We need the member that ties the two side frames of a benchtop gantry's base together and carries two linear-axis beds. There are two per machine, 400 a year.

The side frames stand 600 mm apart. Each offers two clearance holes for M6, 16 mm apart on a horizontal line, with a 4 mm dowel hole midway.

The beds rest 10 mm above that line, centred 152 mm to either side of the member's middle. Each bed has a 6 mm thick floor with a hole for a 6 mm dowel at its centre and clearance holes for M5 at 45 mm to either side.

With a loaded table at the end of its travel, each bed presses down with up to 300 N. Indoor use. The beds must sit level with each other and square to the frames.

This is a straight beam with joints on two ends and one face, so a sawn 30 by 20 mm bar of 6061 does it, milled to 600 mm so that both frames stand parallel.

Each end has two M6 threads, 14 mm deep, and a reamed hole for a pressed 4 mm dowel. The dowel sets the place and the screws only clamp. One dowel doesn't stop the bar from turning about its own length, by up to 2° in the 6.6 mm clearance holes, so the M6 screws are tightened last, when the beds are bolted down flat on both members. On top are four M5 threads and two reamed 6 mm holes, 11 mm deep, so a 16 mm dowel stands 5 mm up into the bed's floor.

Bending at a bed is 300 × 148 = 44,400 N mm. At the dowel hole that gives about 26 MPa, which is low. Stiffness matters more: the sag under a bed is 0.15 mm if the ends act as clamped and 0.96 mm if they hinge. The end faces must therefore be square and the M6 screws tight, and the sag is to be measured under load.

The model, in CadQuery:

```python
"""Cross member."""

import cadquery as cq

BOTH = (-1, 1)
PITCH = {3: 0.5, 4: 0.7, 5: 0.8, 6: 1, 8: 1.25}
TAP_DRILL = {3: 2.5, 4: 3.3, 5: 4.2, 6: 5, 8: 6.8}
PRESS = 0.02
REAM_RUN_OUT = 0.6
BASE_W = 660
SIDE_W = 30
CROSS_W = 30
CROSS_H = 20
CROSS_SCREW = 8
Y_AXIS_X = 152
BED_SCREW_Y = 45


def tapped(places, m, depth):
    """Threaded holes; a blind one is drilled three pitches deeper."""
    return places.cboreHole(TAP_DRILL[m], m, depth, depth + 3 * PITCH[m])


def reamed(places, d, depth):
    """Blind holes for dowels."""
    return places.hole(d, depth + REAM_RUN_OUT)


half = BASE_W / 2 - SIDE_W
member = cq.Workplane("XY").box(2 * half, CROSS_W, CROSS_H)
for side in ("<X", ">X"):
    member = member.faces(side).workplane(origin=(0, 0, 0))
    member = tapped(member.pushPoints([(a * CROSS_SCREW, 0) for a in BOTH]), 6, 14)
    member = reamed(member.pushPoints([(0, 0)]), 4 - PRESS, 8)

member = member.faces(">Z").workplane(origin=(0, 0, 0))
member = tapped(
    member.pushPoints([(a * Y_AXIS_X + b * BED_SCREW_Y, 0) for a in BOTH for b in BOTH]), 5, 12
)
member = reamed(member.pushPoints([(a * Y_AXIS_X, 0) for a in BOTH]), 6 - PRESS, 11)

result = member
```
